Two battery packs ride in a bay on top of a drone's plastic tank, and need something to sit in. Each pack is 190 x 75 x 65 mm and weighs 1.95 kg. They lie side by side, long side along x, and slide in from +x by hand. Origin: the middle of the packs, at the top of two ledges that support your part beyond y = ±61.

Four M4 inserts stand in the ledges at x = ±82, y = ±67. The moulding shrinks unevenly, so each diagonal between them can be 3 mm longer or shorter. The bay's walls are at y = ±80 and x = -102; the +x end is open. Two 6 mm foam pads, 30 x 146 mm, go under the packs at x = ±55. A 25 mm strap must hold each pack lengthwise. Landings reach 3 g. Spilt liquid must drain. One per machine, 200 a year.

At 3 g the packs press with 115 N across a 122 mm span between the ledges. A 1.5 mm sheet of 5052-H32 stays under 40 MPa, so I laser-cut it and fold up three edges, with an inside radius of one thickness.

Side lips 14 mm high stand 151 mm apart inside, which gives the pair of packs 0.5 mm of play each side. An end stop 26 mm high meets the packs at x = -95. The +x end stays flat, so they slide straight in. Gaps at the two corners let the bends be folded separately.

The screw holes are round, 7.5 mm across, and give each M4 screw 1.75 mm every way. Together, two opposite holes take up ±3.5 mm along a diagonal. Washers of 12 x 1 mm under the screw heads bridge the holes: with a screw hard against one side, its washer still laps the other by 0.5 mm. Washer and button head stand 3.2 mm high, below the packs on their 6 mm pads.

Slots of 4.5 x 7.5 mm that point at the tray's middle would take up as much along the diagonals, and their sides would hold the tray in place, but they don't allow for a tank whose length and width shrink differently. On a 212 mm diagonal, 3 mm is 1.4%; if the length is over by that much and the width under, each insert moves 1.5 mm across its slot, which would have 0.25 mm of play, and the screws would miss. With round holes the tray is centred by hand and held by the screws' grip. If the grip slackens, the screws stop the tray within 1.75 mm, and the bay's side walls are 3 mm away.

Two 5 x 28 mm slots near the open end pass the straps. Two windows of 72 x 50 mm save weight and let liquid through.

The part in FreeCAD (millimetres):

```python
"""Pack tray."""

import math

import FreeCAD as App
import Part
from FreeCAD import Vector

SIDES = (1, -1)
INSERTS = [(a * 82, b * 67) for a in SIDES for b in SIDES]
PACK_SIZE = (190, 75, 65)
PACK_Y = 37.5
PACK_TRAY_T, PACK_TRAY_APRON, PACK_TRAY_LIP, PACK_TRAY_STOP, PACK_PLAY = 1.5, 110, 14, 26, 0.5
PACK_TRAY_HOLE = 7.5  # gives an M4 screw 1.75 mm every way, since the tank's length and width can shrink differently; 12 mm washers bridge the holes
STRAP_T = 1.5
STRAP_SLOT = (5, 28)
PACK_TRAY_END, PACK_TRAY_SIDE = PACK_TRAY_T - PACK_SIZE[0] / 2, PACK_SIZE[1] + PACK_PLAY - PACK_TRAY_T
PACK_TRAY_RELIEF, PACK_TRAY_WINDOW = 4, (72, 50, 8)


def rounded_block(x, y, length, width, radius):
    """A block as thick as the tray, centred on x and y, with rounded upright edges."""
    block = Part.makeBox(length, width, PACK_TRAY_T, Vector(x - length / 2, y - width / 2, 0))
    return block.makeFillet(radius, [e for e in block.Edges if e.BoundBox.ZLength > PACK_TRAY_T / 2])


def pack_tray_floor():
    floor = Part.makeBox(PACK_TRAY_APRON - PACK_TRAY_END, 2 * PACK_TRAY_SIDE, PACK_TRAY_T,
                         Vector(PACK_TRAY_END, -PACK_TRAY_SIDE, 0))
    cuts = [rounded_block(0, s * PACK_Y, *PACK_TRAY_WINDOW) for s in SIDES]
    cuts += [rounded_block(PACK_SIZE[0] / 2 + STRAP_T / 2, s * PACK_Y, *STRAP_SLOT, 1) for s in SIDES]
    cuts += [Part.makeCylinder(PACK_TRAY_HOLE / 2, PACK_TRAY_T, Vector(x, y, 0)) for x, y in INSERTS]
    return floor.cut(cuts)


def upstand(start, end, height):
    """A flange folded up from the tray's edge between two points, on their right."""
    along, t = Vector(*end) - Vector(*start), PACK_TRAY_T
    out = along.cross(Vector(0, 0, 1))
    out.normalize()

    def point(x, z):
        return Vector(*start) + out * x + Vector(0, 0, z)

    def bend_middle(radius):
        return point(radius * math.sqrt(0.5), 2 * t - radius * math.sqrt(0.5))

    profile = Part.Wire([
        Part.Arc(point(0, 0), bend_middle(2 * t), point(2 * t, 2 * t)).toShape(),
        Part.LineSegment(point(2 * t, 2 * t), point(2 * t, height)).toShape(),
        Part.LineSegment(point(2 * t, height), point(t, height)).toShape(),
        Part.LineSegment(point(t, height), point(t, 2 * t)).toShape(),
        Part.Arc(point(t, 2 * t), bend_middle(t), point(0, t)).toShape(),
        Part.LineSegment(point(0, t), point(0, 0)).toShape(),
    ])
    return Part.Face(profile).extrude(along)


PACK_TRAY_FLANGES = [((PACK_TRAY_END + PACK_TRAY_RELIEF, -PACK_TRAY_SIDE), (PACK_TRAY_APRON, -PACK_TRAY_SIDE), PACK_TRAY_LIP),
                     ((PACK_TRAY_APRON, PACK_TRAY_SIDE), (PACK_TRAY_END + PACK_TRAY_RELIEF, PACK_TRAY_SIDE), PACK_TRAY_LIP),
                     ((PACK_TRAY_END, PACK_TRAY_SIDE - PACK_TRAY_RELIEF), (PACK_TRAY_END, PACK_TRAY_RELIEF - PACK_TRAY_SIDE), PACK_TRAY_STOP)]

tray = pack_tray_floor().multiFuse([upstand(*flange) for flange in PACK_TRAY_FLANGES])

result = tray.removeSplitter()
Part.show(result)
```
